Water and dirt enter a suction pool cleaner through this piece, at 6 m³/h. The water rushing in beneath it should also help to hold the head down, yet 6 mm stones must get in.

Datum: centre of the head, floor z 0. Above is the turbine's duct, with its lower end at z 36 and a bore of 37.9 there, widening slightly upward. Two 3.5 mm pan head screws go up into chassis bosses at (0, ±32), whose faces lie at z 22.5. On each side an impeller turns about x ±82, y 0. Its brushes sweep a radius of 61 above z 7 and 67 below.

The head drives forward and back along y, over seams and drain covers, in chlorinated water with sand. We build 100,000 a year.

Two demands meet at the height of the sole: low for suction, high for stones. I set it at 8 mm, which passes a 6 mm stone. The gap round the mouth is then about 2π × 18 × 8 = 900 mm², close to the 876 mm² of the 33.4 mm bore, so neither throttles the other much.

The sole fills the room that the impellers leave, since the fast water under it makes the hold. It is 130 mm long and cut back to a radius of 62.8 about each impeller, just outside the brushes. Both ends turn up to z 14 and ride over seams in either direction.

A tube reaches 9 mm into the duct, with about 0.25 mm of room round it at the duct's mouth, so it needs no gasket. The screw heads sit in wells above the sole, away from the floor.

It is moulded in polypropylene, tough and slippery where it rubs, with a 2.5 mm sole.

The model, in FreeCAD:

```python
"""Inlet."""

import FreeCAD as App
import Part
from FreeCAD import Vector
from math import cos, radians, tan

WALL = 2.5
DRAFT = 1
SCREW_CLEAR = 3.9
IMPELLER_X = 82
INLET_SCREW_Y = 32
INLET_Z, INLET_SEAT_Z, INLET_BORE = 8, 20, 33.4  # its sole, and the seats of its screws
INLET_HALF, INLET_WIDTH, INLET_SWEEP_R = 65, 92, 63  # the sole fills the room that the impellers leave
INLET_SOLE = [(0, INLET_Z), (52, INLET_Z, 30), (INLET_HALF, 14)]  # its ends turn up to ride over seams and drains
DUCT_Z = 36
X, Y, Z = Vector(1, 0, 0), Vector(0, 1, 0), Vector(0, 0, 1)
TOP, SIDE, FRONT = (X, Y), (Y, Z), (X, Z)


def outline(points, plane=TOP, at=0.0):
    """A closed wire through points (u, v) or (u, v, corner radius)."""
    u, v = plane
    corners = [u * p[0] + v * p[1] + u.cross(v) * at for p in points]
    marks = []
    for k, corner in enumerate(corners):
        if len(points[k]) < 3:
            marks.append([corner])
            continue
        into = (corner - corners[k - 1]).normalize()
        out = (corners[(k + 1) % len(corners)] - corner).normalize()
        turn = into.getAngle(out)
        radius = points[k][2]
        run = radius * tan(turn / 2)
        inward = (out - into).normalize()
        marks.append([corner - into * run, corner + inward * (radius * (1 / cos(turn / 2) - 1)), corner + out * run])
    edges = []
    for mark, following in zip(marks, marks[1:] + marks[:1]):
        if len(mark) > 1:
            edges.append(Part.Arc(*mark).toShape())
        edges.append(Part.LineSegment(mark[-1], following[0]).toShape())
    return Part.Wire(edges)


def box(half_u, half_v, radius):
    return [(u, v, radius) for u, v in ((-half_u, -half_v), (half_u, -half_v), (half_u, half_v), (-half_u, half_v))]


def turned(points):
    """An outline of (radius, height) revolved about the z axis."""
    return Part.Face(outline(points, FRONT)).revolve(Vector(0, 0, 0), Z, 360)


def peg(diameter, start, end, centre=(0, 0), draft=DRAFT):
    """A round boss or hole from start to end; it narrows on the way by draft."""
    height = end - start
    radius = diameter / 2
    return Part.makeCone(radius, radius - height * tan(radians(draft)), height, Vector(centre[0], centre[1], start))


def under_sole(rise=0.0):
    """All that lies under the inlet's sole, raised by rise."""
    half = [(y, z + rise, *corner) for y, z, *corner in INLET_SOLE[1:]]
    half += [(INLET_HALF + 20, half[-1][1]), (INLET_HALF + 20, -10)]
    whole = half + [(-p[0], *p[1:]) for p in reversed(half)]
    return Part.Face(outline(whole, SIDE, -60)).extrude(Vector(120, 0, 0))


def inlet_bore():
    return turned([(0, INLET_Z - 1), (bore + 1.9, INLET_Z - 1), (bore + 0.4, INLET_Z + 2, 4), (bore, top), (0, top)])


def inlet_wells(grow=0.0):
    return [peg(7.8 + 2 * grow, INLET_Z - 1, INLET_SEAT_Z + grow, (0, way * INLET_SCREW_Y)) for way in (1, -1)]


bore, top = INLET_BORE / 2, DUCT_Z + 9

# the sole plate
taper = (INLET_SEAT_Z - INLET_Z + 1) * tan(radians(DRAFT))
foot = outline(box(INLET_WIDTH / 2, INLET_HALF, 8), TOP, INLET_Z - 1)
head = outline(box(INLET_WIDTH / 2 - taper, INLET_HALF - taper, 8 - taper), TOP, INLET_SEAT_Z)
inlet = Part.makeLoft([foot, head], True, True).common(under_sole(WALL))

# room for the impellers
sweep = peg(2 * INLET_SWEEP_R - 0.4, INLET_Z - 1, INLET_SEAT_Z, (IMPELLER_X, 0), -DRAFT)
inlet = inlet.cut(sweep).cut(sweep.mirror(Vector(0, 0, 0), X))

# the duct and the screw wells
duct = turned([(0, INLET_Z - 1), (bore + 2.4, INLET_Z - 1), (bore + 1.9, top - 1), (bore + 1.3, top), (0, top)])
inlet = inlet.multiFuse([duct] + inlet_wells(WALL)).removeSplitter()

screws = [Part.makeCylinder(SCREW_CLEAR / 2, 30, Vector(0, way * INLET_SCREW_Y, 0)) for way in (1, -1)]
for tool in [under_sole(), inlet_bore()] + inlet_wells() + screws:
    inlet = inlet.cut(tool)

result = inlet.removeSplitter()
Part.show(result)
```
